Insulating end cover of a starter solenoid and fixed half of its 250 A switch. z = 0 at its foot, positive outward; x runs through the studs.
- Case: 51.2 mm bore to z = 2 for a seal, then 52 mm; its lip rolls inward from z = 4.4 at 30°.
- Core: 7 mm holes at (−0.5, ±16.5), 6.4 mm deep from z = −0.4, to take 5 Nm of nut torque.
- Disc spring, 47.5 mm outside, between core and foot: pushes the cap outward against the lip with 480 N.
- M8 studs at x = ±13.5, sealed; hexagon heads 14 mm across flats, 4.5 mm thick, contact faces at z = 8.5. Outside, 15 mm nuts.
- Copper bridge, 34 × 16 × 3 mm, must not turn. Its 9.5 mm washer reaches z = 10, plus 1.5 mm with wear; the 8 mm rod end, z = 14.5.
- Rivets, 2.5 mm, at (±9.4, −17) and (11.1, 15.9); M4 square nut at (0, −17).
- Battery and motor cables must stay apart. 110 °C, splash; 200,000 a year.

Hot contacts and clamped studs need a plastic that stays hard, so the cap is phenolic, compression moulded with 1° of draft on its main walls.

Hexagon pockets, 14.3 mm across flats, hold the stud heads, with a recess for a seal under each. Between the pockets a 12 mm wide relief, 1.5 mm deep, gives the bridge's washer room as the contacts wear. A dome to z = 17 clears the rod end.

Two fences 16.4 mm apart keep the bridge from turning; their bevelled ends lead it in. On the fences stand tapered 6.8 mm keys for the core's holes. At 33 mm apart they take 152 N each from 5 Nm, about 4 MPa of shear.

The foot is stepped for a 1.5 mm seal ring, squeezed 20%, and a 30° shoulder meets the rolled lip.

Outside, ledges at z = 12.6 carry the riveted terminals. A rib 10.1 mm tall separates the cables, hollowed to 21.6 mm round each stud for a socket.

The model, in FreeCAD:

```python
"""Cap."""

import FreeCAD as App
import Part
from FreeCAD import Vector
from math import cos, hypot, radians, sin, tan

PLAY = 0.2
DRAFT = 1
SLOPE = tan(radians(30))  # of the shoulder under the case's rolled lip
LIP_BORE = 52
MOUTH_D = 49.4
MOUTH_AT = 61.1
SEAL_LAND = 51.2
CORE_AT = 49.5
SEAL_LEAD = (LIP_BORE - SEAL_LAND) / 2 / tan(radians(20))  # lead-in to ISO 3601-2
CRIMP_AT = MOUTH_AT - (LIP_BORE - MOUTH_D) / 2 * SLOPE
FLANGE_T = 6
KEY_D, KEY_L, KEY_TAPER, KEY_X, KEY_Y = 7, 6, 4, -0.5, 16.5  # the cap's two keys take the nuts' torque; off centre, they fit one way only
DISH_FITTED = 0.9
DISH_SUNK = 0.5
KEYS = [(KEY_X, KEY_Y), (KEY_X, -KEY_Y)]
BACK_AT = CORE_AT + FLANGE_T
DISH_AT = BACK_AT - DISH_SUNK
LEAD_R = 19.4
START_ANGLE = -61
END_ANGLE = 55
CAP_D, CAP_TOP_D, CAP_H, LEDGE_H = 49, 48.4, 19.6, 12.6
TOWER_W, CREASE_LOW, CREASE_HIGH, VALLEY_X, FACET_ANGLE = 22, 12.8, 15.2, 7.8, 20  # the stud bosses
RIB_W, RIB_L, RIB_H = 6.7, 25.4, 10.1
FLARE_W, FLARE_TOP_W, FLARE_L, FLARE_H = 12.4, 8.6, 22.6, 3.9  # the rib's foot
SOCKET_D = 21.6  # room for a socket on each nut
CAP_BORE, CEILING_H, POCKET_H, DOME_D, DOME_H = 44, 10, 13, 10, 17
FENCE_W, FENCE_H, FENCE_LEAD = 10, 3.5, 2.5
RELIEF_W, RELIEF_H = 12, 1.5  # keeps the bridge's washer off the ceiling as the contacts burn away
REBATE_D = 48.8
REBATE_H = 2
GLAND_D = 9.9
GLAND_H = 1.6
GLAND_LEAD = 0.3
CAP_AT = DISH_AT + DISH_FITTED
STUD_M = 8
STUD_X = 13.5
HEAD_AF = 14
SQUARE_AF = 7
SQUARE_SUNK, SCREW_HOLE, SCREW_ROOM = 0.9, 4.3, 6
RIVET_HOLE = 2.7
STUD_GRIP = CAP_H - POCKET_H
SADDLE_X, SADDLE_Y = LEAD_R * cos(radians(START_ANGLE)), LEAD_R * sin(radians(START_ANGLE))
LUG_X, LUG_Y = LEAD_R * cos(radians(END_ANGLE)), LEAD_R * sin(radians(END_ANGLE))
LEADS = [(SADDLE_X, SADDLE_Y), (LUG_X, LUG_Y)]
STUDS = [(STUD_X, 0), (-STUD_X, 0)]
BRIDGE_W = 16


def closed(points):
    return Part.makePolygon([*points, points[0]])


def outline(corners, height):
    return closed([Vector(x, y, height) for x, y in corners])


def drafted_pin(radius, height, base, draft=DRAFT):
    """A cone that narrows away from its base; a negative height goes down."""
    length = abs(height)
    direction = Vector(0, 0, 1 if height > 0 else -1)
    return Part.makeCone(radius, radius - length * tan(radians(draft)), length, base, direction)


def drafted_block(size_x, size_y, height, base):
    """A block that narrows away from its base; a negative height goes down."""
    sections = []
    for rise in (0, height):
        inset = abs(rise) * tan(radians(DRAFT))
        u, v = size_x / 2 - inset, size_y / 2 - inset
        corners = [(base.x + i * u, base.y + j * v) for i, j in ((-1, -1), (1, -1), (1, 1), (-1, 1))]
        sections.append(outline(corners, base.z + rise))
    return Part.makeLoft(sections, True, True)


def mirrored(*corners):
    return [*corners, *[(-u, *rest) for u, *rest in reversed(corners)]]


def ledge_outline(height, crease):
    """What is open beside the stud bosses and the rib's foot, at one height."""
    spread = (CAP_H - height) * tan(radians(DRAFT))
    wall = TOWER_W / 2 + spread
    valley = wall - (crease - VALLEY_X) * tan(radians(FACET_ANGLE))
    return mirrored((FLARE_W / 2, FLARE_L / 2 + spread), (VALLEY_X, valley), (crease, wall), (CAP_D, wall), (CAP_D, CAP_D))


def rib_outline(height):
    """The rib's round-ended section, at one height."""
    r = RIB_W / 2 - (height - LEDGE_H) * tan(radians(DRAFT))
    y = (RIB_L - RIB_W) / 2
    a, b = Vector(r, -y, height), Vector(r, y, height)
    c, d = Vector(-r, y, height), Vector(-r, -y, height)
    return Part.Wire([
        Part.LineSegment(a, b).toShape(),
        Part.Arc(b, Vector(0, y + r, height), c).toShape(),
        Part.LineSegment(c, d).toShape(),
        Part.Arc(d, Vector(0, -y - r, height), a).toShape(),
    ])


def barrier_rib():
    foot, flank, knee = FLARE_W / 2, RIB_W / 2, CAP_H + FLARE_H
    # a third number rounds that corner
    flare = mirrored((foot, CAP_H), (foot - 0.7, CAP_H + 0.8, 2), (FLARE_TOP_W / 2, knee, 1), (flank - 0.2, knee + 0.9, 1.5), (flank - 0.6, knee + 3))
    profile = closed([Vector(corner[0], FLARE_L, corner[1]) for corner in flare])
    rib = Part.Face(profile).extrude(Vector(0, -2 * FLARE_L, 0))
    for u, v, radius in (corner for corner in flare if len(corner) == 3):
        middle = Vector(u, 0, v)
        edge = min(rib.Edges, key=lambda e: e.CenterOfMass.distanceToPoint(middle))
        rib = rib.makeFillet(radius, [edge])
    rib = rib.common(drafted_block(CAP_D, FLARE_L, RIB_H, Vector(0, 0, CAP_H)))
    rib = rib.fuse(Part.makeLoft([rib_outline(LEDGE_H), rib_outline(CAP_H + RIB_H)], True, True))
    rib = rib.makeFillet(0.7, [e for e in rib.Edges if e.CenterOfMass.z > CAP_H + RIB_H - 0.01])
    return rib.cut([drafted_pin(SOCKET_D / 2, RIB_H, Vector(x, y, CAP_H), -DRAFT) for x, y in STUDS])


def head_pocket(x, y):
    """Room for a stud's hexagonal head."""
    sections = []
    for height in (CEILING_H, POCKET_H):
        flat = (HEAD_AF + 1.5 * PLAY) / 2 - (height - CEILING_H) * tan(radians(DRAFT))
        r = flat / cos(radians(30))
        angles = [radians(90 + 60 * i) for i in range(6)]
        sections.append(outline([(x + r * cos(a), y + r * sin(a)) for a in angles], height))
    return Part.makeLoft(sections, True, True)


def contact_chamber():
    """The hollow of the cap"""
    fence = BRIDGE_W / 2 + PLAY
    chamber = drafted_pin(CAP_BORE / 2, CEILING_H, Vector(0, 0, 0))
    # two fences keep the bridge from turning; their bevelled ends lead it in
    fence_l, fence_y = CAP_D / 2 - fence, (CAP_D / 2 + fence) / 2
    chamber = chamber.cut([drafted_block(FENCE_W, fence_l, -CEILING_H, Vector(0, y, CEILING_H)) for y in (fence_y, -fence_y)])
    bevel = closed([Vector(-FENCE_W, y, z) for y, z in mirrored((fence + FENCE_LEAD, 0), (fence, FENCE_H))])
    chamber = chamber.fuse(Part.Face(bevel).extrude(Vector(2 * FENCE_W, 0, 0)))
    # room for the rod's end
    chamber = chamber.fuse(drafted_pin(DOME_D / 2, DOME_H - CEILING_H, Vector(0, 0, CEILING_H)))
    # room for the bridge's washer, from one stud's pocket to the other
    chamber = chamber.fuse(drafted_block(2 * STUD_X, RELIEF_W, RELIEF_H, Vector(0, 0, CEILING_H)))
    chamber = chamber.fuse([head_pocket(x, y) for x, y in STUDS])
    # a seal lies under each stud's head
    chamber = chamber.fuse([Part.makeCylinder(GLAND_D / 2, GLAND_H, Vector(x, y, POCKET_H)) for x, y in STUDS])
    chamber = chamber.fuse([drafted_pin(GLAND_D / 2 + GLAND_LEAD, GLAND_LEAD, Vector(x, y, POCKET_H), 45) for x, y in STUDS])
    return chamber.fuse([drafted_pin((STUD_M + PLAY) / 2, -STUD_GRIP, Vector(x, y, CAP_H), -DRAFT) for x, y in STUDS])


def is_boss_edge(edge):
    """The edges of the stud bosses that are rounded."""
    center = edge.CenterOfMass
    x, y = abs(center.x), abs(center.y)
    facet = center.z > CAP_H - 0.01 and VALLEY_X < x < CREASE_HIGH
    wall = center.z > LEDGE_H + 1 and x > CREASE_HIGH and y > TOWER_W / 2 - PLAY
    return facet or wall


def is_key_edge(edge):
    """The circles at the root and the tip of each key."""
    center = edge.CenterOfMass
    return center.z < 1 and any(hypot(center.x - x, center.y - y) < 0.01 for x, y in KEYS)


flange = (LIP_BORE - PLAY) / 2
nut_seat = Vector(0, SADDLE_Y, LEDGE_H)
shoulder = [(r, CRIMP_AT - CAP_AT + (LIP_BORE / 2 - r) * SLOPE) for r in (flange - 0.05, CAP_D / 2)]
foot = [(0, 0), (REBATE_D / 2, 0), (REBATE_D / 2, REBATE_H), ((SEAL_LAND - PLAY) / 2, REBATE_H), (flange, REBATE_H + SEAL_LEAD)]
ledge = Part.makeLoft(
    [
        outline(ledge_outline(LEDGE_H, CREASE_LOW), LEDGE_H),
        outline(ledge_outline(CAP_H, CREASE_HIGH), CAP_H),
    ],
    True,
    True,
)
profile = closed([Vector(r, 0, z) for r, z in [*foot, *shoulder, (CAP_TOP_D / 2, CAP_H), (0, CAP_H)]])
cap = Part.Face(profile).revolve(Vector(0, 0, 0), Vector(0, 0, 1), 360)
cap = cap.makeFillet(1, [e for e in cap.Edges if e.CenterOfMass.z > CAP_H - 0.01])
cap = cap.cut(ledge).cut(ledge.rotated(Vector(0, 0, 0), Vector(0, 0, 1), 180))
cap = cap.makeFillet(0.9, [e for e in cap.Edges if is_boss_edge(e)])
cap = cap.fuse(barrier_rib()).cut(contact_chamber()).removeSplitter()

# tapered keys on the fences find the core before the leads reach their rivets
cap = cap.fuse([drafted_pin((KEY_D - PLAY) / 2, -KEY_L, Vector(x, y, 0), KEY_TAPER) for x, y in KEYS])
cap = cap.makeFillet(0.4, [e for e in cap.Edges if is_key_edge(e)])

cap = cap.cut([Part.makeCylinder(RIVET_HOLE / 2, CAP_H, Vector(x, y, 0)) for x, y in [*LEADS, (-SADDLE_X, SADDLE_Y)]])
square = SQUARE_AF + PLAY
cap = cap.cut(Part.makeBox(square, square, SQUARE_SUNK, nut_seat - Vector(square / 2, square / 2, SQUARE_SUNK)))
cap = cap.cut(drafted_pin((SCREW_HOLE + PLAY) / 2, -SCREW_ROOM, nut_seat))

result = cap
Part.show(result)
```
